A washing drone sprays through a straight pipe under its body, and this is the length from the shut-off valve forward to the nozzle. Both neighbours have female M10 x 1 ports with 11 mm of thread, on one axis and facing each other. The valve's face is at x 88 mm and the nozzle's at x −192 mm. At x −150 mm a rubber-lined clip for a 10 mm pipe holds it.

Water with detergent flows at 7 litres a minute and 52 bar, and the valve shuts suddenly. The jet pushes back along the pipe with about 12 N. Joints are made with thread sealant. Quantity: 200 a year.

The ports and clip call for a 10 mm outside diameter, so what remains is the bore, the length and the material. I take 304 stainless tube with a 7 mm bore, since detergent and standing water would attack plain steel.

The wall is thinnest under the thread: an M10 x 1 root is about 8.8 mm, which leaves 0.89 mm. Hoop stress there is 5.2 MPa x 7 / (2 x 0.89) = 20 MPa, so pressure surges from the valve are no worry. In the 7 mm bore the water moves at 3 m/s, slow enough to lose little pressure.

The faces are 280 mm apart. With 10 mm screwed into each port, the tube is 300 mm long. It is cut and threaded on the lathe, 12 mm at each end, with 0.7 mm chamfers to start the threads.

The part in FreeCAD (millimetres):

```python
"""Front lance."""

import FreeCAD as App
import Part
from FreeCAD import Vector

PX = Vector(1, 0, 0)
LANCE_D = 10
LANCE_BORE = 7
LANCE_THREAD = 10
LANCE_CHAMFER = 0.7
NOZZLE_X = -192
VALVE_X = 107
VALVE_L = 38


FRONT_LANCE = (NOZZLE_X - LANCE_THREAD, VALVE_X - VALVE_L / 2 + LANCE_THREAD)


def lance_tube(start, end):
    at = Vector(start, 0, 0)
    tube = Part.makeCylinder(LANCE_D / 2, end - start, at, PX)
    rims = [e for e in tube.Edges if isinstance(e.Curve, Part.Circle)]
    tube = tube.makeChamfer(LANCE_CHAMFER, rims)
    return tube.cut(Part.makeCylinder(LANCE_BORE / 2, end - start, at, PX))


result = lance_tube(*FRONT_LANCE)
Part.show(result)
```
